Sand will wear the track under a wheel's shaft seals, and the shaft is too dear to replace. Design a renewable track that slips over it.

Datum is the face against the bearing; count outboard.
- Shaft: 50.02 mm, stainless. At 39 mm stands a 72 mm collar, with a 4 mm radius at its root.
- Bearing inner ring: back it out to at least 57 mm diameter.
- Two lip seals for a 62 mm shaft, their lips at 8 and 24 mm. They are pushed on from the bearing end.
- A V-ring sits from 30 to 39 mm and turns with the part.
- An O-ring 50 x 2 keeps water from creeping along the shaft.

A locknut clamps the part endwise with 20 kN. Up to 40 rpm, in salt water and sand. 400 a year, plus spares.

The seals set the outside at 62 mm and the shaft sets the bore, 50.1 mm, a sliding fit. That leaves a wall of almost 6 mm. It is turned from 316 to suit sea water, but 316 is soft under sand, so the track is ground and hard chromed.

The length of 39 mm fills the gap between bearing and collar, so the clamp holds it without key or screw.

At the bearing end a cone rises from 57.2 to 62 mm over 5 mm. Its small end backs the inner ring, and its slope opens the seal lips. The first lip runs 3 mm beyond it.

At the collar a 4 mm chamfer in the bore clears the shaft's radius. This leaves a ring from 58.1 to 62 mm, 368 mm², which bears 54 MPa.

The O-ring groove is 53.1 mm across and 3 mm wide, and squeezes the ring by about 23%. The wall over it is still 4.4 mm.

The model, in FreeCAD:

```python
"""Seal sleeve. The seals' track, ground and hard chromed. The locknut clamps it between collar and bearing, and it is renewed with the seals."""

import FreeCAD as App
import Part
from FreeCAD import Vector

BEARING_BORE = 50
SEAL_BORE = 62
V_RING_W = 9
ABUTMENT_D = 57.2
COLLAR_L = 5
COVER_T = 26
COVER_SPIGOT = 4
COLLAR_ROUND = 4
LAND_L = COLLAR_L + V_RING_W + COVER_T + COVER_SPIGOT

SLEEVE_L, SLEEVE_BORE, SLEEVE_CONE = LAND_L - COLLAR_L, BEARING_BORE + 0.1, 5
SLEEVE_GROOVE_D, SLEEVE_GROOVE_Z, SLEEVE_GROOVE_W = 53.1, 6, 3  # O-ring 50 x 2

cone = Part.makeCone(ABUTMENT_D / 2, SEAL_BORE / 2, SLEEVE_CONE)
land = Part.makeCylinder(SEAL_BORE / 2, SLEEVE_L - SLEEVE_CONE, Vector(0, 0, SLEEVE_CONE))
sleeve = cone.fuse(land)

bore = Part.makeCylinder(SLEEVE_BORE / 2, SLEEVE_L)
chamfer = Part.makeCone(SLEEVE_BORE / 2, SLEEVE_BORE / 2 + COLLAR_ROUND, COLLAR_ROUND,
                        Vector(0, 0, SLEEVE_L - COLLAR_ROUND))  # the chamfer clears the shaft's radius
groove = Part.makeCylinder(SLEEVE_GROOVE_D / 2, SLEEVE_GROOVE_W, Vector(0, 0, SLEEVE_GROOVE_Z))
sleeve = sleeve.cut(bore).cut(chamfer).cut(groove)

result = sleeve.removeSplitter()
Part.show(result)
```
